Cloth slides over this part at the stitching point of an embroidery machine, and the needle passes through it up to 1,000 times a minute.

- Datum: needle axis, at cloth level. X right, Y rear.
- Recess below: floor 3 mm under cloth level, 60 mm wide (X -30 to 30), open at both sides and at the front at Y -22, with a wall only at Y 52.
- M3 threads in the recess at X ±25.5, Y -12 and Y 20. Nothing may stand above cloth level.
- A 1 mm trimmer blade lies under the left side, in a seat 1 mm deeper than the recess floor, and is held down by this part.
- Needle blade 0.8 mm across. Thread runs over the hole's edge at every stitch.
- It is removed to clean lint from the hook.
- 150 a year.

Thread would cut a groove into a soft hole edge, while the rest of the plate only has to be flat and smooth. So I cut it by laser from 3 mm C45 and harden only a 16 mm square round the hole, to 55 HRC. That distorts a thin plate less than hardening all of it. Chrome plating keeps rust off the cloth.

The hole is 2 mm, which leaves the needle 0.6 mm all round. Its top edge is opened to 2.8 mm, so the thread bends over a slope. The thread is pulled over the lower edge too, from the hook, and would bend sharply there if it were square. So the hole is countersunk to 2.8 mm from below as well, and both edges are polished.

Four countersunk M3 screws sit flush with the surface. Their heads need under 2 mm of the 3 mm. The plate stops 0.3 mm short of the rear wall, so it drops in easily. The front corners are rounded to 4 mm, because cloth comes over them. That rounds them only in plan: the top edge all round the plate would stay sharp and could snag the cloth, so it is broken by 0.3 mm before plating.

The model, in build123d:

```python
"""Needle plate."""

from build123d import *

LOWER_ARM_W = 60
REAMER_ROOM = 0.55
HOOK_BASE_Y = (-22, 130)
NEEDLE_PLATE_T = 3
NEEDLE_PLATE_Y = 52
EDGE_BREAK = 0.3  # on the top edge, which the cloth slides over
PITCH = {2: 0.4, 2.5: 0.45, 3: 0.5, 4: 0.7, 5: 0.8, 6: 1, 8: 1.25, 12: 1.75, 16: 1.5}  # M16: fine thread
CLEARANCE = {3: 3.4, 4: 4.5, 5: 5.5, 6: 6.6, 8: 9}
SUNK_HEAD = {3: 6.72, 4: 8.96, 5: 11.2}  # ISO 10642


def both(centres):
    """The centres and their mirror images."""
    return [(side * u, v) for side in (-1, 1) for u, v in centres]


def point(axis, level, u, v):
    return {"X": Vector(level, u, v), "Y": Vector(u, level, v), "Z": Vector(u, v, level)}[axis]


def facing(way, origin, turn=0):
    """A place whose own z points along way, such as "-Y"."""
    normal = point(way[1], int(way[0] + "1"), 0, 0)
    return Location(Plane(origin, x_dir=(0, 1, 0) if way[1] == "X" else (1, 0, 0), z_dir=normal)) * Rot(Z=turn)


NEEDLE_PLATE_SCREWS = both([(25.5, -12), (25.5, 20)])


def outline(*corners):
    """A polygon; a third number rounds that corner."""
    with BuildSketch(mode=Mode.PRIVATE) as sketch:
        turning = sum(a[0] * b[1] - b[0] * a[1] for a, b in zip(corners, corners[1:] + corners[:1]))
        Polygon(*[corner[:2] for corner in corners[:: 1 if turning > 0 else -1]], align=None)
        for u, v, *radius in corners:
            if radius and radius[0]:
                fillet(sketch.vertices().sort_by_distance((u, v, 0))[0], radius[0])
    return sketch.sketch


def pad(axis, span, *sketches, mode=Mode.ADD):
    plane = {"X": Plane.YZ, "Y": Plane.XZ, "Z": Plane.XY}[axis]
    faces = [Pos(point(axis, min(span), 0, 0)) * (plane * face) for sketch in sketches for face in sketch.faces()]
    extrude(faces, amount=abs(span[1] - span[0]), dir=point(axis, 1, 0, 0), mode=mode)


def holes(kind, axis, d, span, centres, sink=0, blind=False):
    """Holes that enter at span[0]. A blind thread or reamed seat stands on a deeper pilot hole; sink is a countersink's diameter."""
    depth, way = abs(span[1] - span[0]), ("+" if span[1] > span[0] else "-") + axis
    pilot_d, pilot_l = (round(d - PITCH[d], 1), 2 * PITCH[d]) if kind == "tap" else (round(d - 0.2, 1), REAMER_ROOM)
    with Locations(*[facing(way, point(axis, span[0], *centre)) for centre in centres]):
        base = (Align.CENTER, Align.CENTER, Align.MIN)
        Cylinder(d / 2, depth, align=base, mode=Mode.SUBTRACT)
        if blind:
            Cylinder(pilot_d / 2, depth + pilot_l, align=base, mode=Mode.SUBTRACT)
        if sink:
            Cone(sink / 2, d / 2, (sink - d) / 2, align=base, mode=Mode.SUBTRACT)


def clear(axis, thread, span, centres, sunk=False):
    holes("drill", axis, CLEARANCE[thread], span, centres, sink=SUNK_HEAD[thread] if sunk else 0)


CENTRE = [(0, 0)]

x = LOWER_ARM_W / 2
with BuildPart() as part:
    pad("Z", (-NEEDLE_PLATE_T, 0), outline((-x, HOOK_BASE_Y[0], 4), (x, HOOK_BASE_Y[0], 4), (x, NEEDLE_PLATE_Y - 0.3, 1), (-x, NEEDLE_PLATE_Y - 0.3, 1)))
    chamfer(part.faces().sort_by(Axis.Z)[-1].edges(), EDGE_BREAK)
    for side in (0, -NEEDLE_PLATE_T):  # the thread runs over both edges of the hole; they are polished
        holes("drill", "Z", 2, (side, -NEEDLE_PLATE_T / 2), CENTRE, sink=2.8)
    clear("Z", 3, (0, -NEEDLE_PLATE_T), NEEDLE_PLATE_SCREWS, sunk=True)

result = part.part
```
